Two ball bearings at the front of a lift's screw need something to keep them in their bore. The outer rings are 28 mm across and stand 0.1 mm proud of the housing's front face. Taking the screw's axis in that face as datum, the housing has M4 threads 19 mm to the left and to the right, 11 mm deep.

A lock nut, 17 mm across flats and 6 mm high, turns with the screw in front of the bearings. A 14 mm spacer stands 33 mm to the right. The gear on it turns 8 mm ahead of the face and overlaps the right-hand thread. The screw's own gear, 36 mm across, turns level with it and overlaps both threads.

In normal lifting the thrust goes the other way. If the drive runs into its rear stop, up to 4.2 kN pushes the bearings forward. Damp air, some grease. Sixty a year.

A flat plate does this, laser-cut from annealed 17-4PH stainless steel, then hardened to condition H1025 by four hours at about 550 °C. It needs no coating, and a year's sixty fit in one furnace load. It measures 50 x 36 mm with 10 mm corners, and its end clears the spacer by 1 mm. The 24 mm hole covers the outer rings by 2 mm all round and clears the lock nut's corners by about 2 mm. Because the rings stand 0.1 mm proud, the two screws clamp them.

The plate is 4 mm thick. With 2.2 mm button heads it ends 1.7 mm short of the gears.

The stop case decides its steel. At 4.2 kN each screw holds 2.1 kN, 19 mm from the axis. If the ring presses evenly all round, its push on each half of the plate acts 8.3 mm from the axis, which leaves a lever of 10.7 mm: 22.5 N m. Beside the hole only 12 x 4 mm of plate is left, so the stress is about 700 MPa. Even if the ring bore only next to the screws, 6 mm from them, it would be about 390 MPa. Annealed 304 yields at about 210 MPa, so a plate of it would bend for good in such a run. A 5 mm plate would still see 250 to 450 MPa, and leave only 0.7 mm under the gears. 17-4PH in condition H1025 yields at about 1000 MPa, 1.4 times the higher stress, so at 4 mm the plate springs back.

The model, in build123d:

```python
"""Bearing retainer. It lies flat here: z points forward along the screw's axis, x runs across, and z = 0 is the face that touches the rings, 0.1 mm ahead of the housing's."""

from build123d import *

DOWN = (0, 0, -1)
SIDES = (1, -1)
UNDER = (Align.CENTER, Align.CENTER, Align.MAX)
CLEAR = {3: 3.4, 4: 4.5, 5: 5.5, 6: 6.6, 10: 10.5}
RETAINER_SCREW_Y = 19
THRUST_D = 28
RETAINER_T = 4  # it takes the screw's thrust when the slider is driven into its rear stop, which needs 17-4PH stainless steel in condition H1025


def facing(at, way):
    return Location(Plane(at, z_dir=way))


def drill(spots, way, d, depth, lead=0):
    """Holes from the spots into a face that looks along way."""
    with Locations(*[facing(p, way) for p in spots]):
        Cylinder(d / 2, depth, align=UNDER, mode=Mode.SUBTRACT)
        if lead:
            Cone(d / 2, d / 2 + lead, lead, align=UNDER, mode=Mode.SUBTRACT)


with BuildPart() as plate:
    with BuildSketch():
        RectangleRounded(2 * RETAINER_SCREW_Y + 12, 36, 10)
        Circle((THRUST_D - 4) / 2, mode=Mode.SUBTRACT)
    extrude(amount=RETAINER_T)
    drill([(s * RETAINER_SCREW_Y, 0) for s in SIDES], DOWN, CLEAR[4], RETAINER_T)

result = plate.part
```
